Shank of the hand key that turns a lathe chuck's jaw screws. Distances are from the chuck's axis.
- Socket: 12.15 mm square, 18 mm deep, from radius 145 inward, with a countersunk mouth. It lies in a 32 mm bore that opens at the rim, radius 150.
- A jaw may overhang the key's path as far as radius 169, leaving only 13 mm of room above the key's axis.
- Hands push on a 16 mm cross bar, knurled to 16.08 mm in the middle and pressed in. They must stay well clear of the jaws.
- Torque: 147 N m, often put on in jerks.
- It gets dropped, and lies in coolant.
- 1,200 a year.

The square decides the material. At 12 mm across flats, 147 N m gives 147,000 / (0.208 x 12³) = 409 MPa in shear, so I use 42CrMo4 with the nose hardened and tempered. The flats end in a 3 mm radius, where a sharp corner would start a crack. Their 1 mm lead-in finds the socket.

The nose is 16 mm in diameter for 40 mm, which passes under an overhanging jaw with 5 mm to spare. Behind it the shank grows to 25 mm, leaving 4.5 mm of steel on each side of the cross hole. That hole stays soft, so that the bar's knurl can bite.

The hole is 200 mm from the tip, which puts the hands about 158 mm beyond the furthest jaw. Total length is 220 mm. The shank is turned from bar, then the square is milled and the hole drilled and reamed to 16 H8, as a drill alone can cut wider than the bar's 16.08 mm knurl. Blackening holds off rust only while it is oiled, so the key must be wiped and oiled after lying in coolant.

CAD program (CadQuery, mm):

```python
"""Key shank. Along z from the tip of its square."""

import cadquery as cq

square = 12
key_d, key_l, key_square_l, key_nose_d, key_nose_l, key_chamfer, key_fillet = 25, 220, 22, 16, 40, 1, 3
bar_d = 16
bar_z = 200

cone = (key_d - key_nose_d) / 2
shank = (
    cq.Workplane("XZ")
    .polyline([
        (0, 0), (key_nose_d / 2 - key_chamfer, 0), (key_nose_d / 2, key_chamfer),
        (key_nose_d / 2, key_nose_l), (key_d / 2, key_nose_l + cone),
        (key_d / 2, key_l - key_chamfer), (key_d / 2 - key_chamfer, key_l), (0, key_l),
    ])
    .close()
    .revolve(360, (0, 0, 0), (0, 1, 0))
)

# Four flats, each with a lead-in and a round run-out
flat = (
    cq.Workplane("XZ")
    .moveTo(square / 2 - key_chamfer, 0)
    .lineTo(key_d, 0)
    .lineTo(key_d, key_square_l)
    .lineTo(square / 2 + key_fillet, key_square_l)
    .tangentArcPoint((square / 2, key_square_l - key_fillet), relative=False)
    .lineTo(square / 2, key_chamfer)
    .close()
    .extrude(key_d, both=True)
)
for angle in (0, 90, 180, 270):
    shank = shank.cut(flat.rotate((0, 0, 0), (0, 0, 1), angle))

bar_hole = cq.Workplane("YZ", origin=(0, 0, bar_z)).circle(bar_d / 2).extrude(key_d, both=True)

result = shank.cut(bar_hole)
```
